Upper shell of a carer's joystick box for a wheelchair; 5,000 a year, outdoors, −25 to 50 °C, IP44. Millimetres from the centre of the box's underside, z up, +y towards the lead.

- Base: joint z5, 65.6×117.1, R5.8; posts (±24.5, ±50.25), tops z26, 2.9 screws to z36.5.
- Gasket: 1.8 cord on z2.5, 2.1 inside that outline.
- Circuit board: top z34.4, 2.2 screws (±23.5, −0.5/15.5).
- Films: 54.5×51×0.5, R3, centre (0, 26), flush at z42.
- Buttons: M12, (±14.25, 38).
- Lamps: 3 mm, (−14.25, 15/25), (5.6, 21.5), (9.8, 22.2), (14, 22.6), (18.2, 22.6), (22.4, 22.2).
- Lead socket: M12, side flats 10.5 apart, far wall, z27.
- Joystick, axis (0, −27.5): flange 42 square, z36–39.5, notched 2 wide at x10, −y edge; disc sweeps Ø31; boot flange 49 square, R3, on z41.5, notched 11 long at −x; frame spigots Ø5.8, 35 square.
- Knob loads: 100 N sideways at z81.5, 200 N down.

Everything hangs from this shell, so I mould it in one piece in PC-ABS, which is tough in frost. It must be a UV-stabilised grade, as plain PC-ABS turns brittle in sunlight. Walls are 2.5 mm with 2° of draft. Only the lead socket's hole needs a side core; its flats keep the socket from turning.

A 1.2 mm tongue round the rim reaches down to z 3.9 and squeezes the 1.8 mm cord by 0.4 mm. Four 6.8 mm posts end at z 26 on the base's posts, and short ribs tie them to the side walls.

The face has 0.5 mm recesses, so the films lie flush and the boot's flange is located. That leaves 2 mm of panel for the joystick to clamp. A 33 mm opening clears the disc's sweep by 1 mm all round. A 1.4 mm rib enters the joystick flange's notch, so the stick fits one way only, and a raised key fills the notch in the boot. Lamp holes are 3.4 mm, to let 3 mm lamps in freely.

The model, in FreeCAD:

```python
"""Case."""

from math import radians, sqrt, tan

import FreeCAD as App
import Part
from FreeCAD import Vector

WIDTH, LENGTH, CORNER, EDGE = 63, 114.5, 4.5, 2.5
HEIGHT, SPLIT, WALL, DRAFT = 42, 5, 2.5, 2
CEILING = HEIGHT - WALL
FLARE = (HEIGHT - SPLIT) * tan(radians(DRAFT))
RECESS = 0.5
CORD = 1.8
CORD_SQUEEZE = 0.4
TONGUE_W = 1.2
POST_X = WIDTH / 2 - 7
POST_Y = LENGTH / 2 - 7
POST_D = 6.8
POST_Z = 26
POSTS = [(i * POST_X, j * POST_Y) for i in (-1, 1) for j in (-1, 1)]
PILOT = 2.4
PIN_DRAFT = 0.6
SMALL_PILOT = 1.8
SMALL_BOSS = 5
OVERLAY_W, OVERLAY_L, OVERLAY_R, OVERLAY_Y = 54.5, 51, 3, 26
BUTTON_X = 14.25
BUTTON_Y = 38
BUTTONS = [(-BUTTON_X, BUTTON_Y), (BUTTON_X, BUTTON_Y)]
PANEL_HOLE = 12.2
LAMP_HOLE = 3.4
LAMP_PITCH = 4.2
LAMP_ARC = 50
STATUS_LAMPS = [(-BUTTON_X, 25), (-BUTTON_X, 15)]
SPEED_X, SPEED_Y = 16, 22.6  # crown of the arc of speed lamps
SPEED_LAMPS = [(x, SPEED_Y - LAMP_ARC + sqrt(LAMP_ARC**2 - (x - SPEED_X) ** 2)) for x in (14 + k * LAMP_PITCH for k in range(-2, 3))]
LAMPS = STATUS_LAMPS + SPEED_LAMPS
SOCKET_Z = 27
SOCKET_AF = 10.5  # two flats, as on size 1 push-pull sockets
BOARD_T = 1.6
BOARD_Z = 32.8
BOARD_SCREWS = [(x, y) for x in (-23.5, 23.5) for y in (-0.5, 15.5)]
STICK_Y = -27.5
PAD = 49
PAD_R = 3
NOTCH_L = 11
PANEL_OPENING = 33
MOUNT = 35
MOUNT_SPIGOT = 5.8
MOUNTS = [(i * MOUNT / 2, j * MOUNT / 2) for i in (-1, 1) for j in (-1, 1)]
FLANGE = 42
FLANGE_T = 3.5
KEY_X, KEY_W, KEY_L = 10, 1.4, 5  # a rib in the case and a notch in the flange: the stick fits one way only
PLAY = 0.2

ORIGIN = Vector(0, 0, 0)
X_AXIS = Vector(1, 0, 0)
Y_AXIS = Vector(0, 1, 0)
Z_AXIS = Vector(0, 0, 1)


def rounded(width, length, radius, height):
    """An upright block with round corners, centred on the origin in plan."""
    block = Part.makeBox(width, length, height, Vector(-width / 2, -length / 2, 0))
    uprights = [e for e in block.Edges if e.BoundBox.ZLength > height / 2]
    return block.makeFillet(radius, uprights)


def wedge(width, length, height, inset_x, inset_y):
    """A block whose sides lean in by the insets at the top."""
    x, y = width / 2, length / 2
    body = Part.makeWedge(
        -x, 0, -y, -y + inset_y, -x + inset_x,
        x, height, y, y - inset_y, x - inset_x,
    )
    return body.rotated(ORIGIN, X_AXIS, 90)


def drafted(width, length, radius, height, edge):
    """A block with round corners and drafted sides, standing on the joint, its top edges rounded."""
    inset = height * tan(radians(DRAFT))
    x, y = width / 2 - radius, length / 2 - radius
    corner = Part.makeCone(radius, radius - inset, height, ORIGIN, Z_AXIS, 90)
    parts = [wedge(2 * x, length, height, 0, inset)]
    for i, (cx, cy) in enumerate([(x, y), (-x, y), (-x, -y), (x, -y)]):
        parts.append(corner.rotated(ORIGIN, Z_AXIS, 90 * i).translated(Vector(cx, cy, 0)))
    body = wedge(width, 2 * y, height, inset, 0).multiFuse(parts).removeSplitter()
    top = [e for e in body.Edges if all(abs(v.Z - height) < 1e-4 for v in e.Vertexes)]
    return body.makeFillet(edge, top).translated(Vector(0, 0, SPLIT))


def outline(inset=0.0):
    """The plan of the case at the joint with the base: width, length and corner radius."""
    grow = FLARE - inset
    return WIDTH + 2 * grow, LENGTH + 2 * grow, CORNER + grow


def copies(body, places):
    """The same body at each of the places."""
    return [body.translated(Vector(x, y, 0)) for x, y in places]


def pegs(places, d, start, end, taper=0.0):
    """Round bosses or holes from one height to another: d across at the first, narrowing by the taper."""
    far = d / 2 - (end - start) * tan(radians(taper))
    peg = Part.makeCone(d / 2, far, end - start, Vector(0, 0, start))
    return copies(peg.rotated(ORIGIN, Z_AXIS, 45), places)


def rectangle(length, width, z):
    x, y = length / 2, width / 2
    return Part.makePolygon(
        [Vector(-x, -y, z), Vector(x, -y, z), Vector(x, y, z), Vector(-x, y, z), Vector(-x, -y, z)]
    )


def ribs(places, length, width, start):
    """Straight ribs that widen by the pin draft up to the ceiling."""
    height = CEILING - start
    grow = 2 * height * tan(radians(PIN_DRAFT))
    rib = Part.makeLoft(
        [rectangle(length, width, start), rectangle(length + grow, width + grow, CEILING)], True
    )
    return copies(rib, places)


def panel_hole(x, y, d):
    """A round hole through the top wall."""
    return Part.makeCylinder(d / 2, WALL, Vector(x, y, CEILING))


def socket_hole():
    """The keyed cut-out for the lead socket."""
    start = LENGTH / 2 - 2 * WALL
    flats = Part.makeBox(
        SOCKET_AF + PLAY,
        4 * WALL,
        2 * PANEL_HOLE,
        Vector(-(SOCKET_AF + PLAY) / 2, start, SOCKET_Z - PANEL_HOLE),
    )
    barrel = Part.makeCylinder(PANEL_HOLE / 2 + 0.05, 4 * WALL, Vector(0, start, SOCKET_Z), Y_AXIS)
    return barrel.common(flats)


room = drafted(*outline(WALL), CEILING - SPLIT, 1)
case = drafted(*outline(), HEIGHT - SPLIT, EDGE).cut(room)

# tongue that presses the gasket
tongue_end = WALL + CORD - CORD_SQUEEZE
tongue_h = SPLIT - tongue_end
tongue = rounded(*outline(WALL - TONGUE_W), tongue_h).cut(rounded(*outline(WALL), tongue_h))
case = case.fuse(tongue.translated(Vector(0, 0, tongue_end)))

case = case.fuse(pegs(POSTS, POST_D, POST_Z, CEILING, -PIN_DRAFT))
# ribs from the posts to the side walls
case = case.fuse(ribs([(x * (1 + 4 / POST_X), y) for x, y in POSTS], 4, 1.2, POST_Z + 2))
case = case.cut(pegs(POSTS, PILOT, POST_Z, CEILING + 0.5, PIN_DRAFT))

case = case.fuse(pegs(BOARD_SCREWS, SMALL_BOSS, BOARD_Z + BOARD_T, CEILING, -1)).removeSplitter()
# the edges where the small bosses meet the ceiling
boss_edges = [
    e
    for e in case.Edges
    if isinstance(e.Curve, Part.Circle)
    and abs(e.Curve.Center.z - CEILING) < 0.01
    and 0 <= e.Curve.Radius - SMALL_BOSS / 2 < 0.5
]
case = case.makeFillet(0.6, boss_edges)
case = case.cut(pegs(BOARD_SCREWS, SMALL_PILOT, BOARD_Z + BOARD_T, CEILING + 0.5, PIN_DRAFT))

# key for the joystick
case = case.fuse(ribs([(KEY_X, STICK_Y - FLANGE / 2)], KEY_W, KEY_L, CEILING - FLANGE_T))

# recesses for the overlay and the boot
overlay = rounded(OVERLAY_W + 0.4, OVERLAY_L + 0.4, OVERLAY_R + 0.2, RECESS)
case = case.cut(overlay.translated(Vector(0, OVERLAY_Y, HEIGHT - RECESS)))
boot = rounded(PAD + 0.4, PAD + 0.4, PAD_R + 0.2, RECESS)
case = case.cut(boot.translated(Vector(0, STICK_Y, HEIGHT - RECESS)))

# key in the boot's notch, with its nick
key_inset = 1.8 * tan(radians(12))
key = wedge(2.6, NOTCH_L - 0.6, 1.8, key_inset, key_inset)
case = case.fuse(key.translated(Vector(-PAD / 2 + 0.9, STICK_Y, HEIGHT - RECESS)))
case = case.cut(
    Part.makeBox(0.6, 3.5, 1, Vector(-PAD / 2 + 0.9 - 0.3, STICK_Y - 1.75, HEIGHT + 0.9))
)

panel_holes = [panel_hole(x, y, PANEL_HOLE) for x, y in BUTTONS]
panel_holes += [panel_hole(x, y, LAMP_HOLE) for x, y in LAMPS]
stick_holes = [panel_hole(0, STICK_Y, PANEL_OPENING)]
stick_holes += [panel_hole(x, STICK_Y + y, MOUNT_SPIGOT + 2 * PLAY) for x, y in MOUNTS]
case = case.cut(panel_holes).cut(stick_holes).cut(socket_hole())

result = case.removeSplitter()
Part.show(result)
```
